An energy chain 230 mm wide (232 over its pins) lies along the middle of a robot track and needs a floor to roll out on. Cross tubes, 100 mm wide with corners rounded to 12 mm, carry that floor at 700 mm pitch. Counted from the middle of the first tube, the next three have M8 threads at 700, 1,400 and 2,100 mm, each 132 mm either side of the centre line. The chain's fixed bracket, 288 mm wide, is bolted down at the last pair. Beyond it the floor must carry a cable hood 370 mm long. Another length of tray begins on the first tube and needs a share of it. A stop post leaves 190 mm free on one side, and over the middle 310 mm the carriage passes 108 mm above the tubes. The chain weighs 5 kg/m without its cables. 40 a year.

This is a shallow channel, laser-cut from 2.66 mm S235 sheet and bent up along both sides. At 40 a year two bends on a brake are enough.

Inside it is 301 mm wide, which leaves nearly 7 mm each side of the fixed bracket. The chain itself is narrower, and the holes at ±132 mm use that difference: an M8 head clears the chain's pins by about 9 mm, so the links can lie down beside the screws. The sides stand 32 mm above the floor. They keep the chain in and stiffen the sheet over the 600 mm between tubes.

The tray is 2,525 mm long. It starts 20 mm past the middle of the first tube, so it laps 30 mm over it, rests on the 18 mm of that which are flat, and leaves the rest to the next length. At the other end it runs 395 mm past the last tube, for the cable hood that is welded on there.

The part in FreeCAD (millimetres):

```python
"""Chain tray. It lies along z about its own middle, with y up from the top of its floor; the middle of the first tube is at z = 1282.5.
TRAY_SPAN and STUD_YS count along the track instead, where that tube is at -3540."""

import FreeCAD as App
import Part
from FreeCAD import Vector

CLEAR = {3: 3.4, 4: 4.5, 5: 5.5, 6: 6.6, 8: 9, 10: 11, 12: 13.5, 16: 17.5, 24: 26}
TRACK_MIDDLE = -1790
STUD_PITCH = 700
STUD_COUNT = 8
STUD_YS = [TRACK_MIDDLE + STUD_PITCH * (k - (STUD_COUNT - 1) / 2) for k in range(STUD_COUNT)]
CHAIN_SCREW_X = 132
TRAY_T = 2.66
TRAY_HALF = 152  # to the middle of the sheet
TRAY_LIP = 32
TRAY_SPAN = (-3520, -995)
TRAY_SCREW_OFF = 0


def block(half, bottom, top, length, radius):
    """A box along z, with its two lower long edges rounded."""
    box = Part.makeBox(2 * half, top - bottom, length, Vector(-half, bottom, -length / 2))
    edges = [e for e in box.Edges
             if abs(e.CenterOfMass.y - bottom) < 1e-6 and abs(e.CenterOfMass.z) < 1e-6]
    return box.makeFillet(radius, edges)


def folded(half, lip, thickness, radius, length):
    """A bent sheet whose bends run along z."""
    outer = block(half + thickness / 2, -thickness, lip, length, radius + thickness)
    inner = block(half - thickness / 2, 0, lip, length, radius)
    return outer.cut(inner)


def tray_cuts(span):
    return [Part.makeCylinder(CLEAR[8] / 2, 4.5, Vector(x, 0.5, sum(span) / 2 - y - TRAY_SCREW_OFF), Vector(0, -1, 0))
            for x in (-CHAIN_SCREW_X, CHAIN_SCREW_X) for y in STUD_YS if span[0] < y < span[1]]


span = TRAY_SPAN
blank = folded(TRAY_HALF, TRAY_LIP, TRAY_T, 3, span[1] - span[0])
cuts = tray_cuts(span)

result = blank.cut(cuts).removeSplitter()
Part.show(result)
```
